Two of these plates, one on each edge of a drone's motor arm, make a landing leg; there are four legs, so 8,000 plates a year. Taking the arm's mid-thickness at the leg's centre as datum, the arm is 4 mm thick and has a notch in its edge, 2.1 to 2.4 mm deep, from 2.45 mm inboard to 4.05 mm outboard; M2 screws in 3 mm spacer tubes cross 3.6 mm above and below, and the ground lies 47 mm down. A foot with 2.9 mm pilots joins the pair 43.5 mm outboard and 43 mm down, where a hard landing pushes up with 23 N, shared by the two plates.

Each plate must turn a load 43 mm out into a grip on a 4 mm arm. Two slots in its edges form a waist that drops into the arm's notch, with shoulders above and below the arm to take the moment.

The waist is 6.4 mm wide, 5.9 after the corner reliefs. In 2 mm phenolic laminate it sees 11.5 × 42.7 / (2 × 5.9² / 6) = 42 MPa against 100; the peaks at the reliefs remain to be tested.

The slots are 4.1 mm wide, 0.1 more than the arm. A press fit would wedge the plate open at its reliefs, so the width follows the measured thickness of each batch of arms.

Below the arm the plate curves outward and ends in an eye of 4 mm radius round a 3 mm hole, which just reaches the ground. A flat routed part needs no mould, and one shape serves both edges of the arm.

CAD program (build123d, mm):

```python
"""Leg plate."""

import math
from build123d import *

LEG_T = 2
ARM_T = 4
ARM_MID = 47  # middle of the arms above the floor
M2_CLEAR = 2.2
CORNER_R = 1  # in the two corners where the toe meets the eye
RELIEF_R, RELIEF_IN = 0.8, 0.55  # dog-bone in a corner that takes a square edge
LEG_SCREW_PITCH = 7.2
LEG_WAIST = (-2.4, 4)  # the part that lies in the arm's notch
LEG_PLAY = 0.1  # a slip fit: in the slots, over the measured thickness of each batch of arm sheet, and along the arm's notch
LEG_SLOT = ARM_T + LEG_PLAY
LEG_HEAD = [(7.5, 0, 0), (3.4, 7, 4), (-5, 7, 4), (-5.6, 0, 0)]
LEG_BACK = [LEG_HEAD[-1][:2], (2.4, -28.5), (19.5, -45.3)]
LEG_SHIN = [LEG_HEAD[0][:2], (10, -12), (12, -23)]
LEG_INSTEP = [LEG_SHIN[-1], (18.2, -35.4), (30, -41)]
EYE_S, EYE_R = 43.5, 4
EYE_H = EYE_R - ARM_MID
SOLE_H, TOE_H = -46.2, -41.8
LEG_HOLE = (14.2, -36)
EYE_D = 3


def both_sides(points):
    return [(x, side * y) for x, y in points for side in (1, -1)]


def notch(floor, mouth, middle, width):
    """A notch along x, from its floor out past its mouth, with a dog-bone in both corners."""
    with BuildSketch() as sketch:
        with Locations(((floor + mouth) / 2, middle)):
            Rectangle(abs(mouth - floor), width)
        with Locations((floor + math.copysign(RELIEF_IN, mouth - floor), middle)):
            with GridLocations(0, width - 2 * RELIEF_IN, 1, 2):
                Circle(RELIEF_R)
    return sketch.sketch


with BuildPart() as part:
    with BuildSketch() as outline:
        with BuildLine():
            FilletPolyline([c[:2] for c in LEG_HEAD], radius=[c[2] for c in LEG_HEAD[1:-1]])
            ThreePointArc(LEG_BACK)
            Polyline(LEG_BACK[-1], (EYE_S, SOLE_H), (EYE_S, TOE_H), LEG_INSTEP[-1])
            ThreePointArc(LEG_INSTEP)
            ThreePointArc(LEG_SHIN)
        make_face()
        with Locations((EYE_S, EYE_H)):
            Circle(EYE_R)
        fillet([v for v in outline.vertices() if EYE_S - EYE_R < v.X < EYE_S - 1], CORNER_R)
    extrude(amount=LEG_T)
    with BuildSketch():
        for floor in LEG_WAIST:
            add(notch(floor, 3 * floor, 0, LEG_SLOT))
    extrude(amount=LEG_T, mode=Mode.SUBTRACT)
    with Locations(both_sides([(0, LEG_SCREW_PITCH / 2)]) + [LEG_HOLE]):
        Hole(M2_CLEAR / 2)
    with Locations((EYE_S, EYE_H)):
        Hole(EYE_D / 2)

result = part.part
```
